Lower of two body plates, 28 mm apart, in a four-rotor camera drone. Positions in mm from the aircraft's middle, (x left,y rear).

- Arm clamps: M3 at (±30.5,±199.7), (±34.5,±166.2); 3 mm pegs at (±14,±200.2). Arm stays: M3 at (±93.2,±178). Rotors at (±238,±238) lift 22 N each; a hard landing pushes up there with 600 N.
- M3 posts at (±53,52), (±53,124); M3 blocks at (±50,-61).
- Tabs 12 x 2: walls, lengthwise, x ±59, y -152, -110, -30, 52, 152; ribs, crosswise, x ±50, y -72, -50.
- M3 for speed controllers (±26,±96), (±26,±120); power board (±35,39), (±35,61); antenna (-70,-184), (-70,-156).
- Damper necks, grooved for 2 mm sheet: 5 mm at (±18.5,-14), (0,-32.5), (0,4.5); 6 mm at (±50,-97), (±50,-123).
- Grommets: 12 mm (0,-61), 8 mm (-73,-170). Push button: 12 mm (44,0).
- Cooling air for the electronics above; light rain.
- 4,000 a year.

Nearly everything here is a hole or slot in one plane, so I rout the plate from flat sheet: no tooling, and all positions come from one set-up. Phenolic laminate is cheap and does not conduct under the electronics. The dampers' grooves set its thickness at 2 mm.

The outline follows the loads. It is 410 mm long and about 206 mm wide at the ends, where the arm stays sit, but only 128 mm wide between them. Radii of 40 mm lead from the wide ends into the waist, so that arm loads do not meet a sharp corner. The ends must be tested at the landing load.

M3 holes are 3.2 mm. Tab slots have 0.3 mm of play, and their corners are relieved because a round cutter cannot leave them square. Seven cooling slots, 36 x 6 mm, run lengthwise, so they take little from the section that carries fore-and-aft bending. Four more slots under the arms save weight.

The part in CadQuery (millimetres):

```python
"""Bottom plate."""

import math
import cadquery as cq

SPAN = 238  # from the centre to a motor, across and along
ARM_Z = 233  # the arms' axis above the ground
SWEEP = 15  # of the arms, away from the body's middle
ARM_REACH = SPAN / math.cos(math.radians(SWEEP))  # along an arm, from the centre plane to the motor
ROOT_Y = SPAN * (1 - math.tan(math.radians(SWEEP)))  # where the arms' axes cross the centre plane
M3_CLEAR = 3.2
STAY_AT = 91  # along the arm, from the centre plane
ROTORS = [("front right", -1, -1, 1, 0, (73, 4)), ("front left", 1, -1, -1, 70, (-70, -70)), ("rear left", 1, 1, 1, 0, (73, 0)), ("rear right", -1, 1, -1, 100, (80, 80))]
PLATE_T = 2
NOSE_Y, BODY_X, BODY_Y = 205, 64, 138
WING = [(96, NOSE_Y), (104, 174), (BODY_X, BODY_Y)]
CLAMP_BOLTS = [(30.5, -25.5), (34.5, 8)]  # from where the arms' axes cross
CLAMP_PEG = (14, -26)
STAY_SCREW = 20.5
POSTS_Y = (52, 124)
WALL_X = BODY_X - 5
FRONT_TABS_Y, REAR_TABS_Y = (-152, -110), (-30, 52, 152)
POSTS = [(x, y) for x in (-53, 53) for y in POSTS_Y]
VENT, VENT_PITCH = (36, 6), 16  # cooling slots, lengthwise so that the plates keep their strength
GROMMET_D = 12
SMALL_GROMMET_D = 8
BUTTON_AT = (44, 0)
BUTTON_D = 12
ESC_HOLE_Y = 12
ESCS = [(26 * sx, 108 * sy) for _, sx, sy, *_ in ROTORS]
PILOT_Y = -14
PILOT_BALL, PILOT_BALL_AT = (10, 8, 5), 18.5
BOARD_Y = 50
BOARD_HOLES = [(x, y) for x in (-35, 35) for y in (-11, 11)]
WHIP_AT = (-73, -170)
HOLDER_OFF = 3
HOLDER_EAR = 14
RIB_Y = -73
RIB_GAP = 20
RIB_BACK = RIB_Y + 2 * PLATE_T + RIB_GAP
RIB_MID = (RIB_Y + RIB_BACK) / 2
TAB_X = 50
TAB_W = 12
TAB_PLAY = 0.3
CAM_Y = -110
DAMPER, DAMPER_X, DAMPER_Y = (13, 10, 6), 50, 13  # damper balls that the camera unit hangs from: across, high, neck; four of 1.5 N/mm give 26 Hz


def mirrored(points):
    return [(sx * x, y) for x, y in points for sx in (-1, 1)]


def grid(x, y, at=(0, 0)):
    return [(at[0] + sx * x, at[1] + sy * y) for sx in (-1, 1) for sy in (-1, 1)]


def turned(angle, at=(0, 0, 0)):
    return cq.Location(cq.Vector(*at), cq.Vector(0, 0, 1), angle)


ARMS = [turned(90 - sx * (90 - sy * SWEEP), (sx * SPAN, sy * SPAN, ARM_Z)) for _, sx, sy, *_ in ROTORS]  # x outward along the arm
FACING = [turned(90 + 90 * sx * sy) for _, sx, sy, *_ in ROTORS]  # turns an arm's y toward the body
STAYS = [arm * cq.Location(cq.Vector(STAY_AT - ARM_REACH, 0, 0)) * turn for arm, turn in zip(ARMS, FACING)]
ROOT_BOLTS = [(x, sy * (ROOT_Y - y)) for sy in (-1, 1) for x, y in mirrored(CLAMP_BOLTS)]
STAY_SCREWS = [(stay * cq.Location(cq.Vector(0, STAY_SCREW, 0))).toTuple()[0][:2] for stay in STAYS]
ESC_SCREWS = [(x, y + side * ESC_HOLE_Y) for x, y in ESCS for side in (-1, 1)]
PILOT_BALLS = [(-PILOT_BALL_AT, 0), (PILOT_BALL_AT, 0), (0, -PILOT_BALL_AT), (0, PILOT_BALL_AT)]
PILOT_MOUNTS = [(x, PILOT_Y + y) for x, y in PILOT_BALLS]
CLAMP_PEGS = [(x, sy * (ROOT_Y - y)) for sy in (-1, 1) for x, y in mirrored([CLAMP_PEG])]
BLOCKS = mirrored([(TAB_X, RIB_MID)])
BELLY_GROMMET = (0, RIB_MID)
BOARD_BOLTS = [(x, BOARD_Y + y) for x, y in BOARD_HOLES]
DAMPERS = grid(DAMPER_X, DAMPER_Y, (0, CAM_Y))
HOLDER_BOLTS = [(WHIP_AT[0] + HOLDER_OFF, WHIP_AT[1] + side * HOLDER_EAR) for side in (-1, 1)]
RIB_SLOTS = mirrored([(TAB_X, RIB_Y + PLATE_T / 2), (TAB_X, RIB_BACK - PLATE_T / 2)])


def tab_slots(places, rotation=0):
    """Relieved at its four corners, so that a square tab goes in."""
    long, wide = TAB_W + TAB_PLAY, PLATE_T + TAB_PLAY
    x, y = long / 2 - 2, wide / 2
    slot = (
        cq.Workplane("XY")
        .moveTo(-x, y)
        .lineTo(x, y)
        .threePointArc((x + 1, y + 1), (x + 2, y))
        .lineTo(x + 2, -y)
        .threePointArc((x + 1, -y - 1), (x, -y))
        .lineTo(-x, -y)
        .threePointArc((-x - 1, -y - 1), (-x - 2, -y))
        .lineTo(-x - 2, y)
        .threePointArc((-x - 1, y + 1), (-x, y))
        .close()
        .extrude(PLATE_T)
        .rotate((0, 0, 0), (0, 0, 1), rotation)
        .val()
    )
    return cq.Workplane("XY").pushPoints(places).eachpoint(lambda loc: slot.moved(loc))


def plate_blank():
    """What the top and the bottom plate share."""
    half = [(x, -y) for x, y in WING] + WING[::-1]
    return (
        cq.Workplane("XY")
        .polyline(half + [(-x, -y) for x, y in half])
        .close()
        .extrude(PLATE_T)
        .edges("|Z")
        .filter(lambda e: abs(e.Center().x) > BODY_X + 1)
        .fillet(8)
        .edges("|Z")
        .filter(lambda e: abs(e.Center().x) < BODY_X + 1)
        .fillet(40)
        .pushPoints(ROOT_BOLTS + CLAMP_PEGS + STAY_SCREWS + POSTS + BLOCKS)
        .circle(M3_CLEAR / 2)
        .cutBlind(PLATE_T)
        .cut(tab_slots(mirrored([(WALL_X, y) for y in FRONT_TABS_Y + REAR_TABS_Y]), rotation=90))
        .pushPoints(grid(61, 194))  # lightening, under the arms here and over them in the top plate
        .slot2D(28, 9)
        .cutBlind(PLATE_T)
    )


plate = plate_blank().cut(tab_slots(RIB_SLOTS))
for places, d in ((ESC_SCREWS + BOARD_BOLTS + HOLDER_BOLTS, M3_CLEAR), (PILOT_MOUNTS, PILOT_BALL[2]), (DAMPERS, DAMPER[2]),
                  ([BELLY_GROMMET], GROMMET_D), ([WHIP_AT], SMALL_GROMMET_D), ([BUTTON_AT], BUTTON_D + 0.2)):
    plate = plate.pushPoints(places).circle(d / 2).cutBlind(PLATE_T)
plate = (
    plate.pushPoints(mirrored([(VENT_PITCH, RIB_MID), (VENT_PITCH, BOARD_Y)]) + [(0, y) for y in (CAM_Y, BOARD_Y, ESCS[-1][1])])
    .slot2D(*VENT, 90)
    .cutBlind(PLATE_T)
)

result = plate
```
